A gripper finger stays upright because two swinging arms carry it. This part joins those arms to the finger. Origin: the outer arm's pin; u outward, v toward the fingertip, w across.

- Outer arm: pin Ø4.95 at the origin. Its lug, 6 mm in radius, fills w = −6 to −0.1.
- Inner arm: a fork with a 12.4 mm gap, centred on w = 0, with a Ø4.95 pin at u = −15, v = 15.
- Finger holder: bears on a face at u = −1.8. Two M3 screws come from outside at v = 25.4 and 35.4 and reach 5 mm past that face.
- The soft finger's root lies above a line from (−24, 27) to (6, 63), except for a round eye, 5 mm in radius, centred on each end of that line.
- Load: up to 60 N outward at v = 148.
- 800 a year; fingers are changed now and then.

The fork's gap sets the thickness: 12 mm leaves 0.2 mm on each side. Around the two pins the link is a rounded bar, 12 mm wide. At the outer pin I cut away the half where the arm's lug turns, which leaves 5.9 mm and a 0.2 mm gap.

From there a tongue rises to v = 40, just under the finger's root. It is 8 mm deep and the full 12 mm wide, and its outer face carries the holder. Two M3 threads go right through it, so the screws hold in metal however often fingers are changed.

The weakest section is at the lower screw hole. There 60 N × 123 mm bends a net 9 × 8 mm: 7,380 / 96 = 77 MPa. 7075 takes that easily. The part is flat with plain holes, so milling from plate suits it. The tongue's root has 3.5 mm radii, and both pin holes are reamed.

The model, in OpenSCAD:

```openscad
// Finger link. x, y and z run along u, v and w, but from the gripper's origin: the outer arm's pin is at x = 65.76, y = 113.60, z = 0.

$fn = 96;
eps = 0.01;

OUTER_PIVOT = [35, 68];
INNER_PIVOT = [20, 83];
KNUCKLE_L = 55;
KNUCKLE_ANGLE = 34;
KNUCKLE_T = 12;
PIN_D = 5;
HUB_R = 6;
TONGUE_Y = [56, 64];
TONGUE_END = 154;
TONGUE_SCREWS = [139, 149];
SCREW_D = 3;
FILLET_R = 3.5;

function polar(r, angle) = [r * cos(angle), r * sin(angle)];

KNUCKLE_TIP = polar(KNUCKLE_L, 90 - KNUCKLE_ANGLE);
LAP_R = HUB_R + 2.5;
LAP_Z = 0.1;
OUTER_PIN = OUTER_PIVOT + KNUCKLE_TIP;
INNER_PIN = INNER_PIVOT + KNUCKLE_TIP;
FILLET_END = INNER_PIN.y + HUB_R + FILLET_R;

module side() {
    // fillets where the tongue meets the hubs
    offset(r = -FILLET_R) offset(delta = FILLET_R) {
        hull()
            for (pin = [OUTER_PIN, INNER_PIN])
                translate(pin) circle(HUB_R);
        polygon([
            INNER_PIN,
            [TONGUE_Y[1], OUTER_PIN.y],
            [TONGUE_Y[1], TONGUE_END],
            [TONGUE_Y[0], TONGUE_END],
            [TONGUE_Y[0], INNER_PIN.y + HUB_R],
            INNER_PIN + [0, HUB_R]
        ]);
    }
}

module link_holes() {
    for (pin = [OUTER_PIN, INNER_PIN])
        translate([pin.x, pin.y, -KNUCKLE_T / 2 - eps])
            cylinder(d = PIN_D, h = KNUCKLE_T + 2 * eps);

    // the screw holes end at the tongue's face, even where the fillet stands proud of it
    difference() {
        for (v = TONGUE_SCREWS)
            translate([TONGUE_Y[1] + eps, v, 0])
                rotate([0, -90, 0])
                    cylinder(d = SCREW_D, h = TONGUE_Y[1] - TONGUE_Y[0] + 2 * eps);
        translate([TONGUE_Y[0] - 1, FILLET_END - eps - FILLET_R, -KNUCKLE_T / 2])
            cube([1, FILLET_R, KNUCKLE_T]);
    }
}

module link() {
    difference() {
        translate([0, 0, -KNUCKLE_T / 2])
            linear_extrude(KNUCKLE_T) side();

        // lap for the outer arm
        translate([OUTER_PIN.x, OUTER_PIN.y, LAP_Z - KNUCKLE_T])
            cylinder(r = LAP_R, h = KNUCKLE_T);

        link_holes();
    }
}

link();
```
